This plate joins a two-armed robot's uprights to the rails beneath it. One is needed a year. Datum: on the top face, midway between the uprights, x forward, y left.

- Below: two rails along y, 60 mm wide, at x = -32 and 56. M8 screws from above at y = ±172. The underside must be flush.
- Above: two uprights 30 mm thick at x = ±72, with M10 threads in their lower edges at y = 0 and ±120.
- Shell brackets, 20 x 20 x 2 mm angle, 16 mm wide, at y = ±40 and ±120 on edges at x = 116 and -98. One leg lies level with the top face and reaches 18 mm inward, with 4 mm screw heads under it. The other takes an M4 screw 14 mm down.
- The shells also rest on the top face, on feet at x = 8 and 36, y = ±195.
- Tipping moment: 600 N m.
- Keep within the shell's outline: radius 114 about (14, ±116) in front, radius 80 about (-26, ±134) behind.
- The tumbler takes 300 mm.

Screws come from both sides and none may stand proud, and that sets the thickness. The M8 heads sink 11 mm into the top and the M10 heads 11 mm into the underside. In a 25 mm plate each still has 14 mm of metal under it, except at two M10 screws beside the rear brackets. Aluminium 6061 keeps so thick a plate to about 5.4 kg.

The bracket edges fix the depth at 214 mm. I make the plate 408 mm long, which puts 32 mm of metal beyond the rail screws. Corners of radius 70 stay about 7 mm inside the shell's front lobes.

Each bracket gets a pocket 18 mm wide and 7 mm deep that runs out at the edge. It holds the 2 mm leg and the 4 mm head with 1 mm to spare. Below it an M4 thread goes 13 mm into the edge.

The pockets reach 23 mm inward. At the rear, those at y = ±120 run under the upright and cut 2.5 mm into its M10 holes, which leaves only 7 mm of metal under about a third of each head. It holds: a screw tightened to 30 kN puts about 10.5 kN on that third, or 80 MPa in shear over 19 x 7 mm, and 6061-T6 takes about 200 MPa. The tipping moment adds little: 600 N m over the 144 mm between the uprights is 4.2 kN, or 1.4 kN a screw.

The plate is milled from tooling plate at its thickness. It is too long for the tumbler, so its rims get a 0.4 mm chamfer on the machine.

The model, in CadQuery:

```python
"""Floor plate. z = 0 is the underside of the rails, 65 mm below the datum on the top face."""

import math
import cadquery as cq

EDGE_BREAK = 0.4  # of cut edges that a hand meets, on pieces too large to tumble
CLEAR = {2.5: 2.9, 3: 3.4, 4: 4.5, 5: 5.5, 6: 6.6, 8: 9, 10: 11}  # ISO 273 medium
SINK = {2.5: 5, 3: 6.2, 4: 8, 5: 9.5, 6: 11, 8: 15, 10: 18}  # round ISO 4762 heads
BEAM_X = (-32, 56)
BEAM_H = 40
PLATE_ENDS, PLATE_TOP = {"rear": -98, "front": 116}, 65
PLATE_BOLTS = [(x, y) for x in BEAM_X for y in (-172, 172)]
RISER_X = 72
RISER_BOLTS = (-120, 0, 120)
ANGLE = 20
ANGLE_W = 16
ANGLE_HOLES = (6.5, 14)
ANGLE_Y = (40, 120)

bracket_y = [side * y for side in (-1, 1) for y in ANGLE_Y]

plate = (
    cq.Workplane("XY", origin=(sum(PLATE_ENDS.values()) / 2, 0, BEAM_H))
    .rect(PLATE_ENDS["front"] - PLATE_ENDS["rear"], 2 * 204)
    .extrude(PLATE_TOP - BEAM_H)
    .edges("|Z").fillet(70)
    .faces("<Z or >Z").edges().chamfer(EDGE_BREAK)
)

# beam bolts, with their seats in the top face
plate = (
    plate.faces(">Z").workplane(origin=(0, 0, 0))
    .pushPoints(PLATE_BOLTS)
    .cboreHole(CLEAR[8], SINK[8], 11)
)

# riser bolts, with their seats in the underside
plate = (
    plate.faces("<Z").workplane(origin=(0, 0, 0))
    .pushPoints([(x, y) for x in (-RISER_X, RISER_X) for y in RISER_BOLTS])
    .cboreHole(CLEAR[10], SINK[10], 11)
)

# bracket room
plate = plate.cut(
    cq.Workplane("XY", origin=(0, 0, PLATE_TOP - 7))
    .pushPoints([(x, y) for x in PLATE_ENDS.values() for y in bracket_y])
    .rect(2 * (ANGLE + 3), ANGLE_W + 2)
    .extrude(7)
    .edges("|Z").fillet(4.5)
)

# bracket screws
for x in PLATE_ENDS.values():
    plate = plate.cut(
        cq.Workplane("YZ", origin=(x, 0, 0))
        .pushPoints([(y, PLATE_TOP - ANGLE_HOLES[1]) for y in bracket_y])
        .circle(4 / 2)
        .extrude(-math.copysign(13, x))
    )

result = plate
```
